A status lamp on the nose of a pool robot needs a clear front that also houses its circuit board, a disc 13.8 mm across and 1.6 thick with a 4 mm cable, and keeps water off it at 3 m depth. It is fitted from the front into a round recess 22.4 mm across, whose floor leans back 17° from upright; from the middle of that floor a level hole, 17.0 mm across, leads into the flooded hood, where 20 mm of depth is free. The hood's face leans back more, about 20°, so the recess is 0.4 mm deep at its lower edge and runs out about 2 mm below its middle. The yearly need is 100,000.

Potting the board inside the lens does away with a gasket, so the lens is a window and a cup in one piece. Polycarbonate is clear and tough enough for a nose that meets walls.

The window is a 22 mm disc that lies on the slanted floor and, where that runs out, on the hood's face. It is bonded to both; its overlap round the hole is the glue face. With a flat back it would bear only on the lower part: higher up the hood falls away behind it, by 0.7 mm at the upper edge. So from 2 mm below the middle upward its back leans 20°, as the hood does, and the disc thickens from 1.3 mm to about 2 at the upper edge. The glue takes up the hood's slight curve, under 0.1 mm. A recess sunk 1 mm deeper would serve too, but would leave only about 1.4 mm of the hood's wall under it. Behind the disc a level tube passes through the hole and ends 12.2 mm behind the middle of the floor. The tube tapers by 1° a side, which is its draft and leads it in.

Inside, the bore is about 12 mm and then widens to about 14 for the last 4.6 mm. The board rests on that step, so its LEDs face the window at a set distance, and 3 mm is left behind it for resin round the cable. In front of the LEDs the window is 2 mm thick. The mould parts on the back of the slanted disc, so neither side needs a slide.

CAD program (CadQuery, mm):

```python
"""Lamp lens. Lamp window with the tube in which the lamp board is potted.
Drawn in its place on the robot: y toward the rear, z up, the middle of the recess's floor at (0, -148.2, 159)."""

from math import radians, tan
import cadquery as cq

LEAN = tan(radians(1))  # usual draft
SLIM = tan(radians(0.6))  # draft of ribs, bores and long cores
LAMP_Y, LAMP_Z, LAMP_R, LAMP_TUBE_R, LAMP_TILT, LAMP_BACK = -148.2, 159, 11, 8.4, 17, -136
HOOD_TILT, RUN_OUT = 20, 2  # the hood's face leans back more than the recess's floor, which runs out so far below its middle
Y = cq.Vector(0, 1, 0)


def post(at, way, d, length, lean):
    """A round boss or pin, d across at its start, that grows by lean a side for each mm."""
    return cq.Workplane(obj=cq.Solid.makeCone(d / 2, d / 2 + lean * length, length, cq.Vector(*at), way))


def behind(y, z, tilt):
    """All behind a face that leans back by tilt and passes through (0, y, z)."""
    return (
        cq.Workplane("XY")
        .box(80, 60, 80, centered=(True, False, True))
        .rotate((0, 0, 0), (1, 0, 0), -tilt)
        .translate((0, y, z))
    )


def lens_seat(back):
    """All behind the slanted floor of the lamp's recess, moved forward by so much."""
    return behind(LAMP_Y - back, LAMP_Z, LAMP_TILT)


def behind_hood():
    """All behind the hood's face, on which the window lies above the line where the recess runs out."""
    return behind(LAMP_Y - RUN_OUT * tan(radians(LAMP_TILT)), LAMP_Z - RUN_OUT, HOOD_TILT)


window = (
    cq.Workplane("XZ", origin=(0, -160, LAMP_Z))
    .circle(LAMP_R)
    .extrude(-20)
    .intersect(lens_seat(1.3))
    .cut(lens_seat(0).intersect(behind_hood()))
)
tube = post((0, -160, LAMP_Z), Y, 2 * LAMP_TUBE_R + 0.35, 160 + LAMP_BACK, -LEAN).intersect(lens_seat(0.5))

lens = (
    window.union(tube)
    .cut(post((0, LAMP_BACK, LAMP_Z), -Y, 2 * LAMP_TUBE_R - 2.75, 4.6, -SLIM))
    .cut(post((0, LAMP_BACK, LAMP_Z), -Y, 2 * LAMP_TUBE_R - 4.4, 20, -LEAN).intersect(lens_seat(-0.8)))
)

result = lens
```
